The vertical rotor of a rover's wind turbine is joined to its generator through this part, which also carries the three lower blade arms. Take the rotor's axis and the arms' underside as datum. Below is the generator shaft's flange, 130 mm across, with six M8 threads on a 105 mm circle. A stainless tube of 50 mm outside diameter rises on the axis and is welded in.

The arms lie 120 degrees apart, 60 mm wide, and begin 76 mm out. Each has four M6 holes, at 90 and 117 mm out and 17 mm to either side of its middle. At 240 rpm an arm pulls outward with 0.6 kN. A storm bends the rotor with about 195 N m at the flange, and the torque is only 9.5 N m. Two a year, in snow.

The storm's moment governs. Through six screws on 105 mm it puts 4 x 195 / (6 x 0.105) = 1.2 kN on the worst one, which an M8 takes easily. A flat disc 8 mm thick passes the load from the arms to the flange.

It is 304 stainless, because it is welded to a stainless tube and stays bare in the snow.

The disc is 270 mm across, which leaves 13 mm of metal beyond the holes of the outermost arm screws. The M8 holes lie nearer the axis than the arms, with their heads ending 17 mm short of the arms' inner ends. The centre hole is 50.3 mm, so the tube slides through and can be welded. The disc is laser-cut, its holes are drilled in a jig so that arms and shaft line up, and it is tumbled to break the edges.

The model, in build123d:

```python
"""Lower hub plate. Its underside, on the shaft's flange, is z = 0; the arms' underside, the brief's datum, is z = 8."""

from math import cos, radians, sin
from build123d import *

CLEAR = {3: 3.4, 4: 4.5, 5: 5.5, 6: 6.6, 8: 9, 10: 11, 12: 12.5}
BLADE_ARM_SCREW = 17
ARM_SCREWS = [(r, j * BLADE_ARM_SCREW) for r in (90, 117) for j in (-1, 1)]
HUB_PLATE_D = 270
HUB_PLATE_T = 8
ROTOR_TUBE_D = 50
ROTOR_CIRCLE = 105


def circle_of(d, count, start=0):
    return [(d / 2 * cos(radians(start + 360 * k / count)), d / 2 * sin(radians(start + 360 * k / count))) for k in range(count)]


UP, DOWN = (Align.CENTER, Align.CENTER, Align.MIN), (Align.CENTER, Align.CENTER, Align.MAX)


def top(z):
    return Plane.XY.offset(z)


def drill(face, points, d, depth):
    with Locations(face), Locations(*points):
        Cylinder(d / 2, depth, align=DOWN, mode=Mode.SUBTRACT)


def disc(d, z0, z1, mode=Mode.ADD):
    with Locations((0, 0, z0)):
        Cylinder(d / 2, z1 - z0, align=UP, mode=mode)


CENTRE = [(0, 0)]
HUB_PLATE_SCREWS = [tuple(Vector(p).rotate(Axis.Z, a))[:2] for a in (0, 120, 240) for p in ARM_SCREWS]

with BuildPart() as piece:
    disc(HUB_PLATE_D, 0, HUB_PLATE_T)
    drill(top(HUB_PLATE_T), CENTRE, ROTOR_TUBE_D + 0.3, HUB_PLATE_T)
    drill(top(HUB_PLATE_T), circle_of(ROTOR_CIRCLE, 6, 30), CLEAR[8], HUB_PLATE_T)
    drill(top(HUB_PLATE_T), HUB_PLATE_SCREWS, CLEAR[6], HUB_PLATE_T)

result = piece.part
```
